Eight steel strings leave a mandolin's fingerboard over a small block that spaces them and ends their sounding length. Please design that block; we build 1,000 instruments a year.

Datum: the neck's flat face, at the end of the fingerboard, on the centre line. The seat is 29 mm wide and 5 mm long toward the headstock, with an 8.4 mm wide pocket open under its middle. Under the front 1.4 mm of the seat a cross slot widens this opening to 13.6 mm. The fingerboard is 5 mm thick and butts against the block.

The strings lie 2.4, 4.6, 9.4 and 11.6 mm either side of centre. From the bass side the pairs are 1.02, 0.66, 0.38 and 0.28 mm thick. Each string's underside must cross the front edge 6.0 mm above the datum. Behind the block the strings drop at about 12° to the headstock. Each presses down with up to 24 N, and must slide freely when tuned.

The strings must end sharply at the front edge, at one height, and slide without catching. I mill the block from acrylic and polish it: it is even throughout, cheap and smooth.

It fills the seat, 29 × 5 mm, and is 6.5 mm high in front. The top falls 10° toward the headstock. The strings drop at 12°, a little more steeply, so they stay pressed along their slots and the front edge remains the highest point.

Each string has a right-angled vee, which centres it whatever its gauge. A thick string rides higher in a vee, so the depths differ to bring all undersides to 6.0 mm: 0.71, 0.64, 0.58 and 0.56 mm from the thickest pair to the thinnest.

Over the open pocket the block acts as a short beam. At worst it spans the whole 13.6 mm of the cross slot. Two strings a side then stand 4.4 and 2.2 mm in from the slot's end, so 24 × (4.4 + 2.2) = 158 N mm on a section 5 × 5 mm is about 8 MPa, far below the 70 MPa or so that acrylic bears.

The model, in OpenSCAD:

```openscad
// Nut.

$fn = 96;

NUT_W = 29;
BOARD_T = 5;
FRET_H = 0.9;
NUT_T = 5;
NUT_H = 6.5;
NUT_SLOPE = 10;
NUT_LIFT = 0.1;  // each string leaves the nut so far above the frets; its slot is a vee, not round
GAUGES = [1.02, 1.02, 0.66, 0.66, 0.38, 0.38, 0.28, 0.28];
NUT_X = [for (k = [0:7]) 7 * (floor(k / 2) - 1.5) + 2.2 * (k % 2 - 0.5)];
eps = 0.01;

// A right-angled vee for each string, along Y, under the plane Z = 0.
module notches(places, depths) {
    rotate([90, 0, 0])
        linear_extrude(height = 20, center = true)
            for (i = [0:len(places) - 1])
                translate([places[i], 0])
                    polygon([
                        [0, -depths[i]],
                        [depths[i] + eps, eps],
                        [-depths[i] - eps, eps]
                    ]);
}

// A thicker string rides higher in its vee, so its vee is deeper.
function nut_depths() = [
    for (gauge = GAUGES)
        round(100 * (NUT_H - BOARD_T - FRET_H - NUT_LIFT + (sqrt(2) - 1) * gauge / 2)) / 100
];

back_h = NUT_H - NUT_T * tan(NUT_SLOPE);

module nut() {
    rotate([90, 0, 90])
        linear_extrude(height = NUT_W, center = true)
            polygon([[0, 0], [NUT_T, 0], [NUT_T, back_h], [0, NUT_H]]);
}

difference() {
    nut();
    translate([0, 0, NUT_H])
        rotate([-NUT_SLOPE, 0, 0])
            notches(NUT_X, nut_depths());
}
```
